Seal wanted between a motor's rear shield and its encoder cover, to IP67 against coolant and oil at about 100 °C.

The joint is flat. Measured from the shaft axis, the cover's inside is a round drum 80.6 across with a rectangular tower on top, 36.5 wide, whose inner face is 61 above the axis. The tower's corners have a radius of 2.5.

The cover is drawn down by four M4 screws until metal meets metal, which leaves a recess 1.55 deep for the seal. Round the drum the recess runs from a raised ring 80 across on the shield to a wall 90 across. At the tower it is 43.9 wide. It is open at the sides from 52.5 above the axis, and at the top, where the cover ends 66 above the axis. The seal must not keep the screws from closing the joint. Yearly need: 5,000.

A flat outline with a drum and a tower is cut most simply from sheet, so this is nitrile, which stands the oil, cut on a steel-rule die.

The sheet is 2 thick. In a recess of 1.55 it is squeezed by 22%, and the metal stop keeps that the same on every motor.

The strip is 3 wide and follows the cover's inner edge. Round the drum its section is 3 × 2 = 6 mm² in a space of 5 × 1.55 = 7.75 mm². It fills 77%, so the rubber can spread sideways. Rubber hardly changes its volume, and a strip that filled the space would hold the cover off its stop.

The narrow strip also keeps the closing force low. About 310 mm of length at 3 wide and some 1.2 MPa takes 1.1 kN, or 280 N a screw. The top bar ends 64 above the axis, inside the cover's edge.

The part in CadQuery (millimetres):

```python
"""Cover gasket."""

import cadquery as cq

GASKET_T = 2
COVER_GASKET_W = 3
COVER_D = 85.6
COVER_WALL = 2.5
TOWER_W = 41.5
TOWER_TOP = 66
TOWER_ROOF = 6
TOWER_R = 2.5


def cover_room(margin=0):
    """The inside of the cover's drum and tower."""
    width = TOWER_W - 2 * (COVER_WALL - margin)
    height = TOWER_TOP - TOWER_ROOF + 1 + margin
    tower = cq.Workplane("XY").moveTo(0, height / 2).rect(width, height).extrude(GASKET_T)
    return (
        cq.Workplane("XY")
        .circle(COVER_D / 2 - COVER_WALL + margin)
        .extrude(GASKET_T)
        .union(tower)
        .edges("|Z")
        .filter(lambda e: abs(abs(e.Center().x) - width / 2) < 0.01)
        .fillet(TOWER_R)
    )


gasket = cover_room(COVER_GASKET_W).cut(cover_room())

result = gasket
```
